A hobby servo's reduction train needs the large wheel of its second stage. Heights are from the top of the tower that the wheel turns above.

- Driven 4:1 by a 12-tooth pinion: module 0.3, 20° pressure angle, profile shift +0.4, 9 mm between centres. The pinion's teeth reach from −2.1 to +2.1 mm.
- It turns with a steel pinion on its own axis. That pinion's seat is knurled, 3.25 mm over the knurl, and enters from above.
- Another gear sweeps across at 2.2 mm height. The side walls are 18 mm apart.
- 0.15 N m at stall, for up to 2 s at a time; greased.
- 6,000 a year.

Four to one on a 12-tooth pinion means 48 teeth. A profile shift of −0.4 balances the pinion's and keeps the 9 mm centres. The wheel is then 14.7 mm over its tips.

I have 2.2 mm of height and use 1.8 for the face, which leaves room to run clear above and below. The tooth force is 0.15 / 0.0072 = 21 N, roughly 100 MPa at the root. 42CrMo4 bar sold at 30 HRC bears that with no later hardening, so nothing warps after the teeth are cut.

A plain disc lets the hob run straight through. The pinion is a piece of its own, because the hob that cuts its teeth would otherwise run into the wheel. The bore is 3.2 mm, so the knurl bites by 0.05 mm as it is pressed in. A 0.15 mm chamfer at the upper mouth starts it straight.

The model, in FreeCAD:

```python
"""Second wheel. z = 0 is its underside, which runs 0.1 mm above the tower's top."""

import math
import FreeCAD as App
import Part
from FreeCAD import Vector

STAGES = [(0.3, 9, 51, 0.5), (0.3, 12, 48, 0.4), (0.4, 10, 35, 0.4), (0.4, 13, 43, 0.6)]
PRESSURE_ANGLE, ADDENDUM, BACKLASH = 20, 0.9, 0.025  # short tips keep a land on the pinions; the backlash comes off each tooth
GEARS = {1: (26.3, 1.2, 5.4), 2: (29.7, 1.8, 4.6), 3: (31.8, 2.3, 5.8)}
SEATS = {1: 3, 2: 3.2}
EDGE = 0.15


def teeth(module, count, shift, z):
    """Involute teeth, one of them on +x."""
    a, pitch = math.radians(PRESSURE_ANGLE), module * count / 2
    base, tip, root = pitch * math.cos(a), pitch + module * (ADDENDUM + shift), pitch - module * (1.25 - shift)
    involute = lambda t: math.tan(t) - t
    half = lambda r: (math.pi / 2 + 2 * shift * math.tan(a) - BACKLASH / module) / count + involute(a) - involute(math.acos(min(base / r, 1)))
    at = lambda r, t: Vector(r * math.cos(t), r * math.sin(t), z)
    foot, step, edges = max(base, root), 2 * math.pi / count, []
    heel = half(foot)  # where the root circle begins
    for t in (k * step for k in range(count)):
        if root < base:
            edges.append(Part.LineSegment(at(root, t - heel), at(base, t - heel)).toShape())
        edges.append(Part.Arc(*(at(r, t - half(r)) for r in (foot, (foot + tip) / 2, tip))).toShape())
        edges.append(Part.Arc(at(tip, t - half(tip)), at(tip, t), at(tip, t + half(tip))).toShape())
        edges.append(Part.Arc(*(at(r, t + half(r)) for r in (tip, (foot + tip) / 2, foot))).toShape())
        if root < base:
            edges.append(Part.LineSegment(at(base, t + heel), at(root, t + heel)).toShape())
        edges.append(Part.Arc(at(root, t + heel), at(root, t + step / 2), at(root, t + step - heel)).toShape())
    return Part.Face(Part.Wire(edges))


def wheel_of(stage):
    module, _, count, shift = STAGES[stage]
    return module, count, -shift


n = 2

face, seat = GEARS[n][1], SEATS[n]
gear = teeth(*wheel_of(n - 1), 0).extrude(Vector(0, 0, face))
gear = gear.cut(Part.makeCylinder(seat / 2, face))
# Chamfers the mouth of the bore
gear = gear.cut(Part.makeCone(seat / 2 + EDGE, seat / 2, EDGE, Vector(0, 0, face), Vector(0, 0, -1)))

result = gear
Part.show(result)
```
